This shield closes the rear of a servo motor and holds its sliding bearing and resolver. Datum: centre of the face on the case; stations positive rearward, angles anticlockwise from the right, seen from the rear.

- Case: 115 square, bore 104; M5 threads at radius 63, 45° and every 90°; 4 mm dowel at radius 58, 240°, standing out 5.
- Bearing 47 x 14, stations -40 to -26, free to slide; 107 N radially. Behind it a 200 N wave washer, 3 high.
- Winding: 60.8 inside up to station -38, then 63 up to -32.
- Resolver: body 37, stations -20 to -4; its rim, 40 x 2, is at the rear. Three M3 clamp screws at radius 23.5, 30° and every 120°.
- Resolver plug, 8 x 5, comes through from the front at 70°, radius 34.
- Back cover, flush at station 10: plate 99.6 x 3, pilot 79.94 x 8, M3 at radius 45, 0° and every 90°.

115 °C, IP65; 400 a year.

The bearing sits 26 mm or more inside the case, so the shield reaches in with a hub. It is 58 across: 5.5 mm of wall round the bearing, and 1.4 mm clear of the winding at its narrowest. The seat is 47.01, held to H6, so the outer ring can slide under the wave washer.

It is turned from 6061-T6. Pilot and bearing seat are cut in one chucking, and the resolver's room is then turned true to them. The resolver drops into a 37.03 bore until its rim rests on the floor of an 80 mm room, which the back cover's pilot closes.

A curved window, 9 wide at radius 34, goes through that floor outside the hub. The plug passes straight through it as the shield goes on.

The pilot carries an O-ring groove. The 10 mm plate sinks the M5 heads in counterbores.

The part in CadQuery (millimetres):

```python
"""Rear shield. Its origin is the middle of the face that lies on the case."""

from math import cos, radians, sin
import cadquery as cq

FRAME, LENGTH, PLATE_T = 115, 265, 10
LEAD_IN, BREAK = 1, 0.5
PITCH = {3: 0.5, 4: 0.7, 5: 0.8, 6: 1, 10: 0.75, 16: 1.5}
CLEAR = {3: 3.4, 4: 4.5, 5: 5.5}
PILOT_PLAY = 0.03  # off the pilot
CORD_GROOVE_W = 2.65
CORD_GROOVE_DEPTH = 1.5
CORD_LAND = 3
DOWEL_R = 58
DOWEL_HOLE_DEPTH = 5.5
REAR_DOWEL_ANGLE = 240
DOWEL_SLIP_D = 4.03
CASE_L, CASE_CHAMFER = LENGTH - 2 * PLATE_T, 12
CASE_END_Z = PLATE_T + CASE_L
STATOR_BORE = 104
REAR_SCREW_R = 63
REAR_BORE_D = 10
REAR_BORE_DEPTH = 5.5
REAR_BEARING = (20, 47, 14)
REAR_BEARING_Z = 215
REAR_SEAT_D = 47.01
WAVE_H = 3
WAVE_SEAT_Z = REAR_BEARING_Z + REAR_BEARING[2] + WAVE_H
REAR_HUB_D, REAR_HUB_Z, REAR_PILOT_Z, REAR_WALL_BORE = 58, 213.5, 244, 32
RESOLVER_RIM_T = 2
RESOLVER_Z = 235
RESOLVER_L = 16
RESOLVER_SEAT_D = 37.03
RESOLVER_END_Z = RESOLVER_Z + RESOLVER_L
ROOM_D, ROOM_Z = 80, RESOLVER_END_Z - RESOLVER_RIM_T
WINDOW_R, WINDOW_W, WINDOW_ARC, WINDOW_ANGLE = 34, 9, 30, 70  # the resolver's plug passes straight through it as the shield goes on
CLAMPS, CLAMP_R, CLAMP_ANGLE, CLAMP_THREAD_L = 3, 23.5, 30, 7.5
COVER_RECESS_D = 100
COVER_T = 3
COVER_SCREW_R = 45
COVER_THREAD_L = 8


def polar(r, angle):
    return r * cos(radians(angle)), r * sin(radians(angle))


def disc(d, z0, z1):
    """A round boss or bore between two heights."""
    return cq.Workplane("XY", origin=(0, 0, z0)).circle(d / 2).extrude(z1 - z0)


def groove(d_outside, d_inside, z0, z1):
    """A turned groove."""
    return cq.Workplane("XY", origin=(0, 0, z0)).circle(d_outside / 2).circle(d_inside / 2).extrude(z1 - z0)


def rims(body, *places):
    """The round edges about z with these (diameter, height)."""
    return body.edges("%CIRCLE").filter(
        lambda edge: any(
            abs(2 * edge.radius() - d) < 1e-3 and (edge.Center() - cq.Vector(0, 0, z)).Length < 1e-3
            for d, z in places
        )
    )


def drill_depth(d, thread_l):
    return thread_l + 2 * PITCH[d]


def tapped(d, thread_l, z, r, count, angle=0):
    """A ring of blind tapped holes down from a height."""
    places = cq.Workplane("XY", origin=(0, 0, z)).polarArray(r, angle, 360, count)
    thread = places.circle(d / 2).extrude(-thread_l)
    drill = places.circle((d - PITCH[d]) / 2).extrude(-drill_depth(d, thread_l), combine=False)
    return thread.union(drill)


hub, pilot, wave_seat, resolver, room = (z - CASE_END_Z for z in (REAR_HUB_Z, REAR_PILOT_Z, WAVE_SEAT_Z, RESOLVER_Z, ROOM_Z))
pilot_d, recess = STATOR_BORE - PILOT_PLAY, PLATE_T - COVER_T

shield = (
    cq.Workplane("XY")
    .rect(FRAME, FRAME)
    .extrude(PLATE_T)
    .edges("|Z")
    .chamfer(CASE_CHAMFER)
    .faces(">Z")
    .edges()
    .chamfer(BREAK)
    .union(disc(pilot_d, pilot, 0))
    .union(disc(REAR_HUB_D, hub, pilot))
    .cut(groove(STATOR_BORE, STATOR_BORE - 2 * CORD_GROOVE_DEPTH, -CORD_LAND - CORD_GROOVE_W, -CORD_LAND))
    .cut(disc(REAR_SEAT_D, hub, wave_seat))
    .cut(disc(REAR_WALL_BORE, wave_seat, resolver))
    .cut(disc(RESOLVER_SEAT_D, resolver - BREAK, room))
    .cut(disc(ROOM_D, room, recess))
    .cut(disc(COVER_RECESS_D, recess, PLATE_T))
)
shield = rims(shield, (pilot_d, pilot), (REAR_HUB_D, hub), (REAR_SEAT_D, hub), (ROOM_D, recess)).chamfer(LEAD_IN)
shield = rims(shield, (RESOLVER_SEAT_D, room)).chamfer(BREAK)

window_in, window_out = WINDOW_R - WINDOW_W / 2, WINDOW_R + WINDOW_W / 2
window_start, window_end = WINDOW_ANGLE - WINDOW_ARC / 2, WINDOW_ANGLE + WINDOW_ARC / 2
window = (
    cq.Workplane("XY", origin=(0, 0, room))
    .moveTo(*polar(window_in, window_start))
    .threePointArc(polar(window_in, WINDOW_ANGLE), polar(window_in, window_end))
    .tangentArcPoint(polar(window_out, window_end), relative=False)
    .threePointArc(polar(window_out, WINDOW_ANGLE), polar(window_out, window_start))
    .tangentArcPoint(polar(window_in, window_start), relative=False)
    .close()
    .extrude(pilot - room)
)

screws = cq.Workplane("XY", origin=(0, 0, PLATE_T)).polarArray(REAR_SCREW_R, 45, 360, 4)

shield = (
    shield.cut(window)
    .cut(screws.circle(REAR_BORE_D / 2).extrude(-REAR_BORE_DEPTH, combine=False))
    .cut(screws.circle(CLEAR[5] / 2).extrude(-PLATE_T, combine=False))
    .cut(tapped(3, CLAMP_THREAD_L, room, CLAMP_R, CLAMPS, CLAMP_ANGLE))
    .cut(tapped(3, COVER_THREAD_L, recess, COVER_SCREW_R, 4))
    .cut(disc(DOWEL_SLIP_D, 0, DOWEL_HOLE_DEPTH).translate((*polar(DOWEL_R, REAR_DOWEL_ANGLE), 0)))
)

result = shield
```
